The pusher turns a lead screw's feed into a push on a syringe's plunger. Heights are from the screw's axis; the front face is the datum.
- Plunger buttons press on the front face, 29 to 51 mm up, with 60 N, or 145 N when blocked.
- Two ball bushes, 29 mm either side and 2 mm below the axis: body 15 mm, reaching back; flange 32 mm, on the front face; four M3 x 20 screws on a 24 mm circle.
- Drive nut on the axis: boss 10.2 mm, pointing forward; flange 22 x 3.5 mm, its front 4.5 mm behind the front face; four M3 screws on a 16 mm circle. It must also pull with 60 N, or 145 N when blocked.
- At the rear of the stroke a 12 mm collar comes within 10 mm of the front face.
- A retainer bar on the front face is held by two M4 screws, 33 mm either side, which slide from 21 to 65 mm up.
- The base's top lies 27 mm below the axis.
- 300 a year, no tooling.

Bushes and nut must run parallel, or the carriage binds. Their seats, 15.05 and 10.25 mm, are therefore bored and reamed in one set-up, after a laser has cut the outline from 10 mm acrylic.

The nut's flange lies in a pocket cut from behind, which leaves a 4.5 mm wall. For dispensing, the flange presses on this wall, so its screws carry only the pull. The pocket is 22.5 mm wide and gives the bearing's collar room at the end of the stroke.

The upright bends most at the bushes' upper screws. With the largest syringe at 60 N, 60 x 45 / (55 x 10²/6) = 3 MPa; a blocked one gives about 7 MPa. The lower corners swell into lobes of 16 mm radius, the size of the bush flanges.

The bush screws run in threads cut in the acrylic, which saves eight nuts but allows only snug tightening. Two 4.5 mm slots let the retainer slide.

The model, in CadQuery:

```python
"""Pusher. Its underside faces the syringe. Heights run along y, from the base's underside, 47 mm below the screw's axis. At the rear of the stroke the bearing's collar has room in the nut's pocket."""

from math import sqrt
import cadquery as cq

SHEET = 10
WIDTH = 80
TOP_RADIUS = 5
AXIS_Z = 47
ROD_Y = 29
ROD_Z = 45
CLEAR = {3: 3.4, 4: 4.5, 6: 6.6}
PUSHER_TOP = 121
LOBE_RADIUS = 16
LOBE_BLEND = 3
BUSH_SEAT, NUT_SEAT = 15.05, 10.25  # bored and reamed in one set-up, for the LMF8UU's body and the nut's boss
SEAT_LEAD_IN = 0.3
NUT_POCKET, NUT_WALL, NUT_SCREW_HOLE = 22.5, 4.5, 3.2  # the nut's flange pushes on this wall from behind
RETAINER_Y = 33
RETAINER_LOW, RETAINER_HIGH = 68, 112
NUT_CIRCLE = 16
BUSH_CIRCLE = 24


def pair(y, z):
    return [(-y, z), (y, z)]


def square(side, y=0, z=0):
    return [(y + a * side / 2, z + b * side / 2) for a in (-1, 1) for b in (-1, 1)]


RODS = pair(ROD_Y, ROD_Z)
BUSH_SCREWS = [p for y, z in RODS for p in square(BUSH_CIRCLE / sqrt(2), y, z)]
NUT_SCREWS = square(NUT_CIRCLE / sqrt(2), 0, AXIS_Z)
UNDER = cq.Plane(origin=(0, 0, 0), xDir=(-1, 0, 0), normal=(0, 0, -1))


def pusher_blank():
    lobes = (
        cq.Workplane("XY")
        .center(0, ROD_Z)
        .slot2D(2 * ROD_Y + 2 * LOBE_RADIUS, 2 * LOBE_RADIUS)
        .extrude(SHEET)
    )
    return (
        cq.Workplane("XY")
        .center(0, (ROD_Z + PUSHER_TOP) / 2)
        .rect(WIDTH, PUSHER_TOP - ROD_Z)
        .extrude(SHEET)
        .edges("|Z and >Y")
        .fillet(TOP_RADIUS)
        .union(lobes)
        .edges("|Z")
        .edges(cq.selectors.BoxSelector((-WIDTH, ROD_Z + 1, -1), (WIDTH, ROD_Z + LOBE_RADIUS, SHEET + 1)))
        .fillet(LOBE_BLEND)
    )


plate = (
    pusher_blank()
    .copyWorkplane(cq.Workplane("XY", origin=(0, 0, SHEET)))
    .pushPoints(pair(RETAINER_Y, (RETAINER_LOW + RETAINER_HIGH) / 2))
    .slot2D(RETAINER_HIGH - RETAINER_LOW + CLEAR[4], CLEAR[4], 90)
    .cutBlind(-SHEET)
    .pushPoints(BUSH_SCREWS)
    .hole(3)  # M3
    .pushPoints(NUT_SCREWS)
    .hole(NUT_SCREW_HOLE)
    .pushPoints([(0, AXIS_Z)])
    .hole(NUT_POCKET, SHEET - NUT_WALL)
    .copyWorkplane(cq.Workplane("XY", origin=(0, 0, NUT_WALL)))
    .pushPoints([(0, AXIS_Z)])
    .cskHole(NUT_SEAT, NUT_SEAT + 2 * SEAT_LEAD_IN, 90)
    .copyWorkplane(cq.Workplane(UNDER))
    .pushPoints(RODS)
    .cskHole(BUSH_SEAT, BUSH_SEAT + 2 * SEAT_LEAD_IN, 90)
)

result = plate
```
